This part carries the powered thumb of a prosthetic hand and swings with it through 95°. Datum: x along the swing axis from the palm platform's face, y toward the thumb.

- Driven end: a 4 mm steel spigot ending at x = 16.5, with two flats 3 mm apart from x = 10.5 and a 2.05 mm hole through both at x = 13.5. Its shoulder ends at x = 8.3. It passes on up to 1.2 N m.
- Far end: a bush of 4.53 mm outside diameter and 2.8 mm length, flush at x = 54, runs on a fixed pin.
- A fixed 2.5 mm stop pin, 6 mm off the axis, reaches 2 mm below x = 54 and ends the swing. Seen from the carrier it runs from -68° to 27°, counted from y toward z.
- The thumb's knuckle block is 15 mm wide and stands at 95° to the axis. Its end has an M3 thread at x = 43.4, y = -3.2.
- The knuckle at (35.5, 20.5) has a cap of 22.8 mm radius, which must clear. It bends with up to 1.24 N m.
- Two motor leads cross at x = 36, 5.2 mm either side of the middle.
- A 2 × 1 mm sensor magnet sits in the far face, 6.2 mm off the axis, at 81° from y toward z.
- A plastic cover, rounded inside to 9.1 mm about the axis, sits on the carrier's back at y = -8.5 with an M2 screw at x = 31. One of its wings lies at z = -10, beside the knuckle cap.
- The thumb must come off for repair. 250 a year.

The knuckle cap sweeps through the straight line between the two bearings, so the carrier is cranked round it and clears it by about 1 mm. It is milled from 7075, which gives a slim arm strength without a mould or casting for 250 pieces.

The hub is a fork. One M2 screw draws it shut on the spigot's flats, so torque passes by shape and not by friction alone.

The thumb's block has only one M3 screw, so the thumb comes off quickly for repair, but it could turn about that screw. A ledge 6.2 mm high lies against the block's side and stops that.

At the far end a 15 mm disc holds the bush. A notch 2.5 mm deep in its face runs over the stop pin, so the swing ends on metal close to the bearing. The magnet's pocket is in the same face.

The leads lie in open notches, so they can be laid in with their plug already fitted. A 1.4 mm plate with five holes stands beside the knuckle cap.

The model, in CadQuery:

```python
"""Thumb carrier."""

import math
import cadquery as cq

PX = (1, 0, 0)
NX = (-1, 0, 0)
PY = (0, 1, 0)
PZ = (0, 0, 1)
NZ = (0, 0, -1)
SIDES = (1, -1)


def point(place, *p):
    return place.toTuple()[0] if not p else (place * cq.Location(p)).toTuple()[0]


def way(place, v):
    return (cq.Vector(*point(place, *v)) - cq.Vector(*point(place))).toTuple()


SWING_FROM = 5
SWING_TRAVEL = 95
THUMB_PIVOT, THUMB_SET = (35.5, 20.5, 0), 95
JOURNAL_D = 2.5
BUSH_D = 4.5
BLOCK_W = 15
BLOCK_FACE = -9.5
BLOCK_REAR = -24.3
THUMB_SCREW_Z = -5.8
STOP_GAP = 0.02
GROMMET_D = 1.4
SPIGOT_D = 4
HUB_AT = 8.4
HUB_SCREW = 13.5
HUB_SEAT = 3.8
FORK_W, FORK_FROM, FORK_END = 3, 10.5, 19  # the hub is a fork, which its screw draws shut on the spigot's two flats
STOP_AT = (6, -73)
STOP_DEEP = 2.5
CARRIER_TOP = 54
CARRIER_ARM = 50
CARRIER_R = 8.8
CARRIER_BACK = -8.5
HUB_R = 4.2
GUARD, GUARD_Z = [(25, -5), (30.5, -5), (30.5, 19), (26, 21.5), (19, 18), (15, 13), (15, 5)], (-10, -8.6)
GUARD_HOLES = [(20.5, 13.5), (26.5, 16.5), (19.5, 7), (26.5, 10), (26, 3.5)]
GUARD_ROOT = (-0.5, -5.5)
COVER_SCREW = 31
MAGNET_AT, THUMB_WIRE, WIRE_NOTCH = (6.2, 81), (36, 5.2), 3.2
THUMB_BLOCK = cq.Location(THUMB_PIVOT, (0, 0, 1), THUMB_SET) * cq.Location((0, 0, 0), (1, 0, 0), -90)
THUMB_SCREW_SEAT = BLOCK_REAR - 4.5

# at, along, diameter, depth
REAMED_HOLES = [
    ((HUB_AT, 0, 0), PX, SPIGOT_D, FORK_FROM + 0.2 - HUB_AT),
    ((CARRIER_TOP, 0, 0), NX, BUSH_D, CARRIER_TOP - CARRIER_ARM)]
CARRIER_HOLES = [
    (point(cq.Location((0, 0, 0), (1, 0, 0), MAGNET_AT[1]), CARRIER_TOP, MAGNET_AT[0], 0), NX, 2.1, 1),
    ((HUB_SCREW, 0, -HUB_R), PZ, 4, HUB_R - HUB_SEAT),
    ((HUB_SCREW, 0, -HUB_SEAT), PZ, 2.05, HUB_SEAT),
    ((HUB_SCREW, 0, HUB_R), NZ, 2, HUB_R - FORK_W / 2),
    ((COVER_SCREW, CARRIER_BACK, 0), PY, 2, 6),
    *[((x, y, GUARD_Z[0]), PZ, 4.5, GUARD_Z[1] - GUARD_Z[0]) for x, y in GUARD_HOLES]]
THUMB_SCREW_HOLES = [
    (point(THUMB_BLOCK, THUMB_SCREW_SEAT - 2.8, 0, THUMB_SCREW_Z), way(THUMB_BLOCK, PX), 6.2, 2.8),
    (point(THUMB_BLOCK, THUMB_SCREW_SEAT, 0, THUMB_SCREW_Z), way(THUMB_BLOCK, PX), 3.2, 4.5)]
REAM_LEAD = 0.3


def slab(x0, x1, y0, y1, z0, z1):
    return (cq.Workplane("XY")
            .box(abs(x1 - x0), abs(y1 - y0), abs(z1 - z0), centered=False)
            .translate((min(x0, x1), min(y0, y1), min(z0, z1))))


def rod(at, along, d, length):
    """A cylinder that starts just outside its mouth."""
    mouth = cq.Plane(origin=at, normal=along)
    return cq.Workplane(mouth).workplane(offset=-0.02).circle(d / 2).extrude(length + 0.02)


def along_x(width, height):
    """A long round-ended bar along x, with its lower round about the x axis."""
    return cq.Workplane("YZ").center(20, 0).slot2D(width, height).extrude(CARRIER_TOP)


def polar(r, angle):
    return r * math.cos(math.radians(angle)), r * math.sin(math.radians(angle))


JOURNAL_R = JOURNAL_D / 2

low, high = (point(THUMB_BLOCK, BLOCK_REAR, 0, z)[:2] for z in (11, BLOCK_FACE - 0.05))
ledge = point(THUMB_BLOCK, BLOCK_REAR + 6.2, 0, BLOCK_FACE - 0.05)[:2]

# cranked round the knuckle cap
carrier = (
    cq.Workplane("XY", origin=(0, 0, GUARD_Z[0]))
    .polyline([(HUB_AT, -HUB_R), (18, -HUB_R), (26, CARRIER_BACK), (CARRIER_TOP, CARRIER_BACK),
               (CARRIER_TOP, ledge[1]), ledge, high, low, (18, HUB_R), (HUB_AT, HUB_R)])
    .close()
    .extrude(BLOCK_W / 2 - GUARD_Z[0])
)
# corner relief
carrier = carrier.cut(
    cq.Workplane("XY", origin=(0, 0, GUARD_Z[0])).moveTo(*high).circle(1.6).extrude(BLOCK_W / 2 - GUARD_Z[0]))
carrier = carrier.cut(slab(GUARD[1][0], 60, -12, 12, -12, -BLOCK_W / 2))
for s in SIDES:
    carrier = carrier.cut(slab(0, GUARD[0][0], -12, 12, s * HUB_R, s * 12))
carrier = carrier.union(
    cq.Workplane("YZ", origin=(CARRIER_ARM, 0, 0)).circle(BLOCK_W / 2).extrude(CARRIER_TOP - CARRIER_ARM))
# its round back carries the cover
carrier = carrier.intersect(along_x(40 + 2 * CARRIER_R, 2 * CARRIER_R))

guard_h = -2 * GUARD_Z[0] + 0.1
guard = (
    cq.Workplane("XY", origin=(0, 0, GUARD_Z[0]))
    .polyline(GUARD)
    .close()
    .extrude(GUARD_Z[1] - GUARD_Z[0])
    .edges("|Z")
    .filter(lambda e: e.Center().y > 0)
    .fillet(2.5)
    .union(slab(GUARD[0][0], GUARD[1][0], -7, GUARD_ROOT[0], GUARD_Z[0], GUARD_ROOT[1]))
    .intersect(along_x(40 + guard_h, guard_h))
)
carrier = carrier.union(guard)

# the stop pin runs in this notch
start = STOP_AT[1] + SWING_FROM
end = start + SWING_TRAVEL
stop_r = STOP_AT[0] - 0.3
notch = (
    cq.Workplane("YZ", origin=(CARRIER_TOP, 0, 0))
    .moveTo(*polar(stop_r, start))
    .lineTo(*polar(20, start))
    .lineTo(*polar(20, end))
    .lineTo(*polar(stop_r, end))
    .threePointArc(polar(stop_r, (start + end) / 2), polar(stop_r, start))
    .close()
    .offset2D(JOURNAL_R + STOP_GAP, "arc")
    .extrude(-STOP_DEEP)
)
carrier = carrier.cut(notch)
carrier = carrier.cut(slab(HUB_AT, FORK_END, -12, 12, -FORK_W / 2 - 0.01, FORK_W / 2 + 0.01))
for s in SIDES:  # the thumb's leads are laid into open notches, with their plug on
    carrier = carrier.cut(slab(THUMB_WIRE[0] - WIRE_NOTCH / 2, THUMB_WIRE[0] + WIRE_NOTCH / 2, -12, 12,
                               s * (THUMB_WIRE[1] - GROMMET_D / 2), s * 12))

for at, along, d, depth in REAMED_HOLES:
    lead = cq.Solid.makeCone(d / 2 + REAM_LEAD, 0.3, d / 2 + REAM_LEAD - 0.3, cq.Vector(*at), cq.Vector(*along))
    carrier = carrier.cut(cq.Workplane(obj=lead))
    carrier = carrier.cut(rod(at, along, d, depth))
    # the drill that goes before the reamer
    carrier = carrier.cut(rod(at, along, d - 0.2, depth + 0.6))
for hole in CARRIER_HOLES + THUMB_SCREW_HOLES:
    carrier = carrier.cut(rod(*hole))

result = carrier
```
